A servo is packed with a loose lever that its owner fits to the output and hooks to a pushrod.

- Output: 25-tooth spline, tips 5.8 mm, roots 5.2 mm, 3 mm long. Measured down from its end, the servo's case begins at 3.2 mm round the output, and at 3.0 mm from 5.2 mm off its axis. The lever must stay on when pushed on by hand.
- Held by a 2.6 x 6 mm tapping screw, head 4.9 mm across and 1.5 mm high, which should not stand out. The hole in the output is 5.8 mm deep.
- At least 25 mm of rod stroke over ±45°, with four choices of leverage, the shortest below 10 mm. Rod wire 0.9 mm; one hole for 1.3 mm.
- 0.294 N·m at the stall; knocks in landings; −10 to 50 °C.
- 100,000 a year.

A stroke of 25 mm over ±45° needs a radius of 25/(2 sin 45°) = 17.7 mm. The outer hole is at 20.2 mm and gives 28.6 mm. The others follow inward every 3.8 mm, down to 8.8 mm. Three are 1.0 mm wide; the second from the tip is 1.4 mm, for the thicker wire.

Unfilled PA6 bends under a knock where a glass-filled grade would be more brittle. It is moulded with the flat outer face on the parting line.

The socket is 2.8 mm deep and 0.03 mm tight on the spline, so it holds until it is screwed, and the hub stays 0.4 mm off the case. The 1.8 mm arm lies at the hub's far end, which keeps the rod clear of the case. A seat 1.6 mm deep sinks the screw's head and leaves 0.8 mm of plastic to clamp.

CAD program (FreeCAD, mm):

```python
"""Horn. Socket up; the arm points along +x."""

import FreeCAD as App
import Part
from FreeCAD import Vector
from math import acos, cos, degrees, radians, sin, tan

EDGE_R = 0.3
DRAFT = 0.5
LEAD_IN = 0.3
SPLINE_TEETH = 25
SPLINE_D = 5.8
SPLINE_ROOT_D = 5.2
HORN_D, HORN_TIP_D, HORN_TIP_X, HORN_T = 11.4, 5.8, 19.7, 1.8
HORN_HUB_D, HORN_H, HORN_CLEAR_D = 8.5, 5.2, 2.8
SOCKET_DEPTH, SPLINE_GRIP = 2.8, 0.03  # it is pushed onto the spline, and stays there until it is screwed
HORN_REACH, HORN_PITCH, HORN_HOLES = 20.2, 3.8, [1, 1.4, 1, 1]  # from the tip inward
HEAD_SEAT_D, HEAD_SEAT_H = 5.4, 1.6
UP = Vector(0, 0, 1)


def polar(radius, angle):
    return radius * cos(radians(angle)), radius * sin(radians(angle))


def edges_at(shape, z):
    return [e for e in shape.Edges if abs(e.BoundBox.ZMin - z) < 0.01 and abs(e.BoundBox.ZMax - z) < 0.01]


def spline_outline(z, play=0.0):
    """25T servo spline."""
    step = 360 / SPLINE_TEETH
    tooth = [(SPLINE_ROOT_D, -0.4), (SPLINE_D, -0.1), (SPLINE_D, 0.1), (SPLINE_ROOT_D, 0.4)]
    points = [Vector(*polar((d + play) / 2, (k + part) * step), z) for k in range(SPLINE_TEETH) for d, part in tooth]
    return Part.Face(Part.makePolygon(points + points[:1]))


def arm_outline(z):
    """Outline of the arm at height z, drawn in by the draft."""
    inset = z * tan(radians(2 * DRAFT))
    root_r, tip_r = HORN_D / 2 - inset, HORN_TIP_D / 2 - inset
    slant = degrees(acos((HORN_D - HORN_TIP_D) / 2 / HORN_TIP_X))
    root_x, root_y = polar(root_r, slant)
    tip_x, tip_y = polar(tip_r, slant)
    tip_x += HORN_TIP_X
    root = Part.makeCircle(root_r, Vector(0, 0, z), UP, slant, 360 - slant)
    tip = Part.makeCircle(tip_r, Vector(HORN_TIP_X, 0, z), UP, -slant, slant)
    return Part.Wire([
        root,
        Part.makeLine(Vector(root_x, -root_y, z), Vector(tip_x, -tip_y, z)),
        tip,
        Part.makeLine(Vector(tip_x, tip_y, z), Vector(root_x, root_y, z)),
    ])


horn = Part.makeLoft([arm_outline(0), arm_outline(HORN_T)], True, True)
hub_h = HORN_H - HORN_T
hub_top_r = HORN_HUB_D / 2 - hub_h * tan(radians(2 * DRAFT))
hub = Part.makeCone(HORN_HUB_D / 2, hub_top_r, hub_h, Vector(0, 0, HORN_T))
horn = horn.fuse(hub).removeSplitter()
horn = horn.makeFillet(EDGE_R, edges_at(horn, HORN_H))
horn = horn.makeFillet(EDGE_R, edges_at(horn, HORN_T))

horn = horn.cut(spline_outline(HORN_H, -SPLINE_GRIP).extrude(Vector(0, 0, -SOCKET_DEPTH)))
horn = horn.cut(Part.makeCone(SPLINE_ROOT_D / 2 - LEAD_IN / 3, SPLINE_D / 2 + LEAD_IN / 3, 1.5 * LEAD_IN,
                              Vector(0, 0, HORN_H - 1.5 * LEAD_IN)))
horn = horn.cut(Part.makeCylinder(HORN_CLEAR_D / 2, HORN_H))
horn = horn.cut(Part.makeCylinder(HEAD_SEAT_D / 2, HEAD_SEAT_H))
for k, d in enumerate(HORN_HOLES):
    horn = horn.cut(Part.makeCylinder(d / 2, HORN_T, Vector(HORN_REACH - k * HORN_PITCH, 0, 0)))

result = horn.removeSplitter()
Part.show(result)
```
